Grit and oil mist must stay out of a 9 mm slot, 216 long, in a press tube's flat, where two limit switches hang; the cover for it is needed 300 times a year. With x forward from the slot's rear end and y across from its middle, the flat is 44 wide and runs from x −61 to 252, with M4 threads at (55, 8) and (243, 8). The switches' plates lie at x 78.5 to 116.5 and 186.5 to 224.5, between y −11 and 4, and stand 4.4 high with their screws; two 3 mm leads rise to 10 mm and leave at the rear through a rubber block at x −26 to −20, y −11.5 to 4.5, which is 14.6 tall and wants 1.6 of squeeze; a second such block lies at x 123.5 to 129.5.

The cover is a channel, closed at the front and open at the rear for the leads and their rubber block. Its room is 16 wide, which clears the switch plates by 0.5 at each side, and 13 high, which squeezes the blocks by the 1.6 asked and passes over the leads.

Top, front and one long side are 1.5 mm thick. The other side is 8.5 mm of solid metal, so both M4 screws pass down beside the room and clamp on metal that stands on the tube. They need no sleeves, and no screw crosses the path of the leads.

At 277 long, it reaches 27 behind the slot, where the rear block sits, and 34 past its front end.

I mill it from 6061-T6 flat bar and paint it. The room's front corners have a 4.5 mm radius, so a stout cutter can clear the long channel. The long top edges are rounded by 1.5, which keeps the thin wall's full thickness round the corner.

The part in build123d (millimetres):

```python
"""Switch cover. A channel with one thick wall for its screws; the leads leave at the open rear end.

X = 0 at that end, 27 behind the slot's rear end; Y = 0 on the slot's middle, and Z = 0 on the tube's flat.
STRIP_X and STRIP_SCREWS_X count from the front face of the press's drive case, 114 behind the slot's rear end.
"""

from build123d import *

CLEAR = {2: 2.4, 2.5: 2.9, 3: 3.4, 4: 4.5, 5: 5.5, 6: 6.6, 8: 9}
STRIP_X, STRIP_L, STRIP_W, STRIP_H, STRIP_R = 87, 277, 26, 14.5, 1.5
STRIP_SCREWS_X, STRIP_SCREW_Y = (169, 357), 8
STRIP_WALL = 1.5
STRIP_ROOM_W = 16
STRIP_ROOM_R = 4.5
DOWN = (Align.CENTER, Align.CENTER, Align.MAX)


def front(z):
    """A face that looks along +Z."""
    return Plane.XY.offset(z)


def on(plane, points=((0, 0),)):
    """Mouths of holes in a face."""
    return [plane.location * Pos(*p) for p in points]


def bore(mouths, d, depth, lead_in=0.0):
    """Flat-bottomed or through holes."""
    with Locations(*mouths):
        Cylinder(d / 2, depth, align=DOWN, mode=Mode.SUBTRACT)
        if lead_in:
            Cone(d / 2, d / 2 + lead_in, lead_in, align=DOWN, mode=Mode.SUBTRACT)


with BuildPart() as cover:
    Box(STRIP_L, STRIP_W, STRIP_H, align=(Align.MIN, Align.CENTER, Align.MIN))
    fillet(cover.edges().filter_by(Axis.X).group_by(Axis.Z)[-1], STRIP_R)
    with BuildSketch(), Locations((0, STRIP_WALL - STRIP_W / 2)):
        RectangleRounded(2 * (STRIP_L - STRIP_WALL), STRIP_ROOM_W, STRIP_ROOM_R, align=(Align.CENTER, Align.MIN))
    extrude(amount=STRIP_H - STRIP_WALL, mode=Mode.SUBTRACT)
    bore(on(front(STRIP_H), [(x - STRIP_X, STRIP_SCREW_Y) for x in STRIP_SCREWS_X]), CLEAR[4], STRIP_H)

result = cover.part
```
